So that the electronics of a road robot can be wired and tested on the bench, this tray carries them all except the motor driver and the sensors, which sit elsewhere in the robot, and is lowered through a frame opening 328 mm wide. From its centre (X forward, Y left) it rests on four M4 rubber mounts at X±85, Y±147, and holds these units by M3 screws from below: computer at (-53, -78), holes 80 x 94; modem (57, -105), 56 apart along X; radio (57, -48), 42; converter (57, 0), 50; relay (57, 48), 44; fuse block (51, 104), 62; diode (-31, 142), 38. A circuit board at (-53, 66) stands on 8 mm posts, 80 x 110. Everything together weighs about 1 kg, bumps reach three times gravity, a cross member stands at X-140, and 200 trays are made a year.

The hole pattern is most of this part, and a laser cuts it at no extra tooling. I use 1.2 mm 5052, left bare. It is 316 mm wide, which leaves 6 mm at each side of the frame's opening, and 230 mm long, which carries every unit and stays 25 mm clear of the cross member.

A flat sheet this thin would sag and drum between mounts 294 mm apart. The front and rear edges are therefore folded up by 12 mm and run the full width as two small beams. The sides stay flat, since they lie close to the mounts.

The units' 16 screws pass through 3.4 mm holes from below. The board's posts are pressed into four holes of their own, so the board can be lifted off from above. Two windows of 64 x 84 mm, under computer and board, save about 34 g.

The part in OpenSCAD (millimetres):

```openscad
// Electronics tray.

$fn = 96;
eps = 0.01;

THIN = 1.2;
CLEAR_3 = 3.4;  // clearance holes
CLEAR_4 = 4.5;
CLINCH_3 = 4.2;  // self-clinching nuts: shank
TRAY = [230, 316];
TRAY_X = 127;
MOUNTS = [170, 294];
TRAY_WINDOW = [64, 84];
WINDOW_R = 10;
RIM = 12;
BEND_R = 2 * THIN;  // outside of the bend

// Units on the tray: centre, screw spacing
COMPUTER_AT = [74, -78];
UNITS = [
    [COMPUTER_AT, [80, 94]],  // Computer
    [[184, -105], [56, 0]],   // Modem
    [[184, -48], [42, 0]],    // Radio
    [[184, 0], [50, 0]],      // Converter
    [[184, 48], [44, 0]],     // Relay
    [[178, 104], [62, 0]],    // Fuse block
    [[96, 142], [38, 0]],     // Charge diode
];
BOARD_AT = [74, 66];
BOARD_SCREWS = [80, 110];

// The corners of a rectangle; two points if one spread is 0.
function grid(spread, at = [0, 0]) = [
    for (i = spread[0] == 0 ? [0] : [-1, 1], j = spread[1] == 0 ? [0] : [-1, 1])
        at + [i * spread[0], j * spread[1]] / 2
];

TRAY_SCREWS = [for (unit = UNITS) each grid(unit[1], unit[0])];
BOARD_POSTS = grid(BOARD_SCREWS, BOARD_AT);
TRAY_MOUNTS = grid(MOUNTS, [TRAY_X, 0]);

module rounded(size, r) {
    offset(r = r)
        square([size[0] - 2 * r, size[1] - 2 * r], center = true);
}

// The bent sheet seen along y: a floor with a rim at each side.
module section() {
    intersection() {
        translate([-TRAY[0] / 2, 0])
            square([TRAY[0], RIM]);
        translate([0, RIM])
            difference() {
                rounded([TRAY[0], 2 * RIM], BEND_R);
                rounded([TRAY[0] - 2 * THIN, 2 * RIM - 2 * THIN], BEND_R - THIN);
            }
    }
}

module discs(spots, d) {
    for (p = spots)
        translate(p)
            circle(d = d);
}

difference() {
    rotate([90, 0, 0])
        linear_extrude(TRAY[1], center = true)
            section();

    translate([-TRAY_X, 0, -eps])
        linear_extrude(THIN + 2 * eps) {
            discs(TRAY_SCREWS, CLEAR_3);
            discs(BOARD_POSTS, CLINCH_3);
            discs(TRAY_MOUNTS, CLEAR_4);
            for (at = [BOARD_AT, COMPUTER_AT])
                translate(at)
                    rounded(TRAY_WINDOW, WINDOW_R);
        }
}
```
